- Task: carry a camera or scanner of up to 19.8 kg under a drone, below its vibration isolators.
- Datum: the centre of the payload's quick release, at the plate's underside.
- Above: four hexagonal posts, 7 mm across flats, with M4 threads at (±112, ±112). Screws enter from below.
- Below: the quick release, 62 mm across, with four M4 threads on a 44 mm circle at 45° to the axes and a 24 mm opening through its middle, which must stay open.
- Load: 194 N hanging still, and about 870 N in a hard landing.
- The plate should stay stiff, so that the payload doesn't nod, and light.
- It is in full view, outdoors, in rain.
- Yearly need: 100.

The load comes in at the middle and leaves at four corners, so the metal belongs along the diagonals. A flat plate of 7075, 5 mm thick, can be laser-cut to just that pattern, then tumbled and anodised. Bending or milling would add work without need.

The outline is a cross of four arms between the centre and the posts. Windows turn each arm into a lattice, which saves weight while the bars that stay still carry the load. The windows' corners are rounded by 2 mm. Near the release the plate is left whole for the screws, apart from the 24 mm opening.

In a hard landing the bars bear roughly 320 MPa by estimate, about two thirds of the alloy's yield; this still needs a load test. The ends run on 28 mm past the posts to the front and rear, which makes the plate 256 × 280 mm overall. All screw holes are 4.5 mm.

The model, in CadQuery:

```python
"""Payload plate."""

import math
import cadquery as cq

M4_CLEAR = 4.5


def polar(radius, angle):
    return (radius * math.cos(math.radians(angle)), radius * math.sin(math.radians(angle)))


def four(x, y):
    return [(x, y), (-x, y), (-x, -y), (x, -y)]


POST_SPOT = (112, 112)
PAYLOAD_T = 5
PAYLOAD_EAR = 28
RELEASE_SCREWS = [polar(22, 45 + 90 * k) for k in range(4)]


def quartered(*corners):
    """An outline that is the same in all four quarters, from the corners of the first."""
    half = [*corners, *[(-cx, cy) for cx, cy in corners[::-1]]]
    return half + [(cx, -cy) for cx, cy in half[::-1]]


x, y = POST_SPOT
plate = (
    cq.Workplane("XY")
    .polyline(quartered((46, 6), (x + 16, y - 4), (x + 16, y + PAYLOAD_EAR), (x - 14, y + PAYLOAD_EAR), (x - 14, y + 6), (6, 46)))
    .close()
    .extrude(PAYLOAD_T)
)
# The ears' outer corners are rounder than the rest
plate = plate.edges("|Z").filter(lambda e: abs(e.Center().y) < y + PAYLOAD_EAR - 1).fillet(8)
plate = plate.edges("|Z and (>Y or <Y)").fillet(14)

# Lightening windows along one arm
windows = (
    cq.Workplane("XY")
    .polyline([(34, -7), (44, -22), (44, 22), (34, 7)]).close()
    .polyline([(49, -21), (84, -16), (49, 16)]).close()
    .polyline([(52, 21), (88, -12), (88, 16)]).close()
    .polyline([(93, -15.5), (146, -9), (146, 9), (93, 15.5)]).close()
    .extrude(PAYLOAD_T)
    .edges("|Z")
    .fillet(2)
)
for k in range(4):
    plate = plate.cut(windows.rotate((0, 0, 0), (0, 0, 1), 45 + 90 * k))

result = (
    plate.faces(">Z")
    .workplane(origin=(0, 0, 0))
    .hole(2 * 12)
    .faces(">Z")
    .workplane(origin=(0, 0, 0))
    .pushPoints(four(x, y) + RELEASE_SCREWS)
    .hole(M4_CLEAR)
)
```
